Two of these hang a small pusher plate 19 mm below the motor carrier of a mini drill press. Both plates are 3 mm thick, with a 1.9 mm hole on this piece's axis, and the screws supplied are 1.7 x 10 mm tapping screws, one from above and one from below. When the press is fed, the plate pulls each piece down with about 10 N. The plate reaches 3.5 mm either side of the axis, and in the top 3.5 mm a sliding sleeve's flange also comes to 3.5 mm from the axis. Pupils drive the screws, sometimes more than once. That makes 10,000 a year.

Repeated driving of thread-forming screws calls for a tough plastic, and 10,000 a year of one small shape pays for a mould. I choose PA6.

It is a plain round post 19 mm long. At the bottom it is 6.8 mm across, just inside the plate's edge; 0.6 degrees of draft bring it to 6.4 mm at the top, which leaves 0.3 mm to the flange beside it.

A 1.3 mm pilot hole enters from each end, and the two meet in the middle. Each screw passes 3 mm of plate and reaches 7 mm in, so 14 of the 19 mm are used and the points stay 5 mm apart. Around the pilot there is over 2.5 mm of wall, enough not to split. Each mouth has a 0.3 mm chamfer, which helps the screw to start straight.

The part in FreeCAD (millimetres):

```python
"""Spacer."""

import FreeCAD as App
import Part
from FreeCAD import Vector
from math import radians, tan

EDGE = 0.3  # lead-ins and broken edges
DRAFT = 0.6
LEAN = tan(radians(DRAFT))
SPACER_D = 6.8
SPACER_L = 19
PILOT = 1.3

spacer = Part.makeCone(SPACER_D / 2, SPACER_D / 2 - SPACER_L * LEAN, SPACER_L)
for z, direction in ((SPACER_L, -1), (0, 1)):  # a drafted pilot hole from each end
    pilot = Part.makeCone(PILOT / 2, PILOT / 2 - SPACER_L / 2 * LEAN, SPACER_L / 2,
                          Vector(0, 0, z), Vector(0, 0, direction))
    spacer = spacer.cut(pilot)

mouths = [e for e in spacer.Edges
          if isinstance(e.Curve, Part.Circle) and abs(e.Curve.Radius - PILOT / 2) < 1e-4]
spacer = spacer.makeChamfer(EDGE, mouths)

result = spacer
Part.show(result)
```
